We need 1,000 dust covers a year for the 8.6 mm slot along a 520 mm aluminium cylinder barrel, each lying flush in a recess 19 mm wide and 0.3 mm deep, where two magnetic strips, 3 mm wide, 7.5 mm either side of the centreline and 0.1 mm below the floor, must hold it down. A carriage runs along it at up to 0.5 m/s, lifting the cover 5.2 mm over its neck through a tunnel 20 mm wide, with 10° slopes and bends of 80 mm radius that add 0.8 mm to its path, while plastic lips scrape cardboard dust off its top. At each end it hooks on two 3 mm pins, 10 mm apart across the barrel and 271 mm from its middle, adjustable by 2.5 mm each way, with fixed blocks 279 mm from the middle, and it works from -20 to +80 °C.

The cover has to be magnetic, resist rust and spring flat after every pass. Full-hard 301 strip does all three, because cold rolling makes this stainless steel magnetic. It is cut flat, with no formed bends.

- **Thickness:** 0.3 mm fills the recess. Over the neck it bends to 193,000 × 0.3 / (2 × 80) = 360 MPa, which stays elastic in full-hard strip.
- **Width:** 18 mm reaches the outer edges of both magnetic strips and leaves 0.5 mm a side in the recess.
- **Length:** the pins are 542 mm apart and the detour adds 0.8 mm, so the hole pairs are 542.8 mm apart. Another 5 mm beyond each pair keeps the ends off the fixed blocks.
- **Holes:** 3.6 mm gives 0.6 mm of play for hooking on.

The barrel outgrows the band by about 0.0004 of its length between 20 and 80 °C. A band left taut would then carry 193,000 × 0.0004 × 5.4 = 417 N, or 129 MPa across the holes. It bears that, but should be set slightly slack.

The part in CadQuery (millimetres):

```python
"""Outer band, as fitted. X runs from the barrel's middle and Z from its underside; the carriage stands at X = -20."""

from math import radians, tan
import cadquery as cq

SIDE = 83
BARREL_L = 520
POSE = -20
BAND_T = 0.3
OUTER_W = 18
OUTER_Z = SIDE - BAND_T
OUTER_END, HOOK_HOLE = 16, 3.6
KNEE_X = 56  # the elastic bow that travels with the carriage
LIFT, OUTER_SLOPE, OUTER_R = 5.2, 10, 80
TENSIONER_X = 11
HOOK_Y = 5


def bow(z, lift, slope, end):
    """Corners of the band's line. It is straight when free, and is drawn as it springs over the carriage's neck."""
    foot = KNEE_X + abs(lift) / tan(radians(slope))
    return [(-end, z), (POSE - foot, z), (POSE - KNEE_X, z + lift),
            (POSE + KNEE_X, z + lift), (POSE + foot, z), (end, z)]


end = BARREL_L / 2 + OUTER_END
mid_z = OUTER_Z + BAND_T / 2
line = cq.Wire.makePolygon(
    [cq.Vector(x, 0, z) for x, z in bow(mid_z, LIFT, OUTER_SLOPE, end)]
).fillet(OUTER_R)

band = (
    cq.Workplane("YZ", origin=(-end, 0, mid_z))
    .rect(OUTER_W, BAND_T)
    .sweep(line)
)
hooks = (
    cq.Workplane("XY", origin=(0, 0, OUTER_Z - 1))
    .rarray(BARREL_L + 2 * TENSIONER_X, 2 * HOOK_Y, 2, 2)
    .circle(HOOK_HOLE / 2)
    .extrude(BAND_T + 2)
)

result = band.cut(hooks)
```
